An air cylinder of 320 mm bore is held together by four M16 tie rods. We need the plate that spreads their pull over its upper end plug.

Datum: the cylinder's axis and the plug's flat top.

- Plug: aluminium, 330 mm across.
- Rod gland: 90 mm across, rising 35 mm through the middle.
- Tie rods: on a 270 mm square.
- Three valves screwed into the plug, with round bodies of 28 mm at (0, -95), 17 mm at (-95, 0) and 42 mm at (-67, 67). Their wider hexagons begin 23 mm above the plug.

At 0.8 MPa the air lifts the plug with 63 kN. The valves must come out without opening the cylinder. We make 30 cylinders a year for indoor use.

The air pushes up across the plug, while the rods hold only at the corners, so the plate bends. The valves' hexagons limit its thickness to less than 23 mm; 20 leaves them 3 mm clear.

The weakest section runs through the gland's hole and the nearest valve's. Some 200 mm of width remain there, and 63 kN gives about 160 MPa. S355 carries that; soft aluminium plugs alone would not be asked to.

The plate is 330 mm square, like the plug's diameter, with corners of 20 mm radius. Its holes are 90.5 mm for the gland, 40, 30 and 48 for the valves, and 17.5 for the rods. Each valve can be unscrewed through its own hole, and at least 25 mm of steel stands between these and the gland's.

All features go straight through, so it is laser-cut, and the rods' holes are drilled.

The model, in CadQuery:

```python
"""Top plate."""

import cadquery as cq

HOLE_PLAY = 0.5  # a cut hole over what only passes through it
CLEAR = {5: 5.5, 6: 6.6, 8: 9, 10: 11, 12: 13.5, 16: 17.5, 20: 22}
TIE_PLATE = 330
TIE_PLATE_T = 20
TIE_ROD_PITCH = 270
PLUG_PORT_R = 95
DUMP_AT = (-67, 67)
GLAND_D = 90

centre = GLAND_D + HOLE_PLAY

result = (
    cq.Workplane("XY")
    .rect(TIE_PLATE, TIE_PLATE)
    .extrude(TIE_PLATE_T)
    .edges("|Z")
    .fillet(20)
    .cut(
        cq.Workplane("XY")
        .rarray(TIE_ROD_PITCH, TIE_ROD_PITCH, 2, 2)
        .circle(CLEAR[16] / 2)
        .extrude(TIE_PLATE_T)
    )
    .cut(cq.Workplane("XY").center(0, -PLUG_PORT_R).circle(40 / 2).extrude(TIE_PLATE_T))
    .cut(cq.Workplane("XY").circle(centre / 2).extrude(TIE_PLATE_T))
    .cut(cq.Workplane("XY").center(-PLUG_PORT_R, 0).circle(30 / 2).extrude(TIE_PLATE_T))
    .cut(cq.Workplane("XY").center(*DUMP_AT).circle(48 / 2).extrude(TIE_PLATE_T))
)
```
